Please design the worm for a toy's small 1.5 V motor; 100,000 a year. It turns at up to 8,500 rpm, greased.

Measured forward from the motor's front face: a boss ends at 1.7 mm, and the plain 2.0 mm shaft ends at 9.4 mm. The shaft has no flat or knurl.

The worm drives a nylon wheel of 20 straight teeth, module 0.5, pressure angle 20 degrees, 2.5 mm wide. The wheel's axis crosses at right angles, 6.1 mm in front of the motor's face and 7.5 mm from the shaft's axis. One turn must move the wheel by one tooth, with a right-hand thread, and the wheel should not be able to drive the motor back.

Another gear's flat face passes 3.4 mm beside the shaft's axis. When the drive is blocked, the worm passes on 1.1 mN m and takes 1.5 N along its axis.

One tooth a turn means a single start with a lead of π × 0.5 = 1.57 mm. The wheel's pitch radius is 5 mm, so the worm's is 2.5 mm. The slope is then 1.57 / 15.7 = 0.1, low enough that I expect friction to lock it; that needs a test.

Acetal slides well on nylon. It is moulded in a tool parted through the axis, with a sliding pin for the bore. Beside the parting line the sloping thread hooks behind the steel by up to 0.04 mm. I expect warm acetal to spring past that, but the flanks of the first mouldings must be checked for scuffing.

The outside diameter is 6.0 mm, which leaves 0.4 mm to the gear beside it. The length is 7 mm, from 2.1 to 9.1 mm in front of the motor, so it clears the boss by 0.4 mm and sits wholly on the shaft.

With no flat to key on, it is pressed on. The bore is 1.95 mm +0.03/-0.06, so it is 0.02 to 0.11 mm tight on a 2.00 mm shaft. The thread's root leaves 0.9 mm of wall round it. A chamfer at the motor end starts the shaft. Grip after the plastic has relaxed is to be tested.

The model, in CadQuery:

```python
"""Worm. Single start, right-handed, along z from its motor end, which sits 2.1 mm in front of the motor's face"""

import math
import cadquery as cq

MODULE = 0.5
PRESSURE_ANGLE = 20
BACKLASH = 0.1
WORM_PITCH_D = 5
WORM_BORE = 1.95
WORM_L = 7
WORM_LEAD = math.pi * MODULE

pitch, slope = WORM_PITCH_D / 2, math.tan(math.radians(PRESSURE_ANGLE))
root, past = pitch - 1.25 * MODULE, pitch + MODULE + 0.1
half = lambda r: WORM_LEAD / 4 + BACKLASH / 2 + (r - pitch) * slope
section = (
    cq.Workplane("XZ", origin=(0, 0, -WORM_LEAD))
    .polyline([(root, -half(root)), (past, -half(past)), (past, half(past)), (root, half(root))])
    .close()
)
helix = cq.Wire.makeHelix(WORM_LEAD, WORM_LEAD, pitch).Edges()[0]
path = cq.Wire.assembleEdges(
    [
        helix.moved(cq.Location((0, 0, turn * WORM_LEAD)))
        for turn in range(-1, math.ceil(WORM_L / WORM_LEAD) + 1)
    ]
)
groove = cq.Solid.sweep(section.val(), [], path, True, True)
bore = WORM_BORE / 2
worm = (
    cq.Workplane("XZ")
    .polyline([(bore + 0.3, 0), (pitch + MODULE, 0), (pitch + MODULE, WORM_L), (bore, WORM_L), (bore, 0.3)])
    .close()
    .revolve(360, (0, 0, 0), (0, 1, 0))
    .rotate((0, 0, 0), (0, 0, 1), 90)
    .cut(cq.Workplane(obj=groove), clean=False)
)

result = worm
```
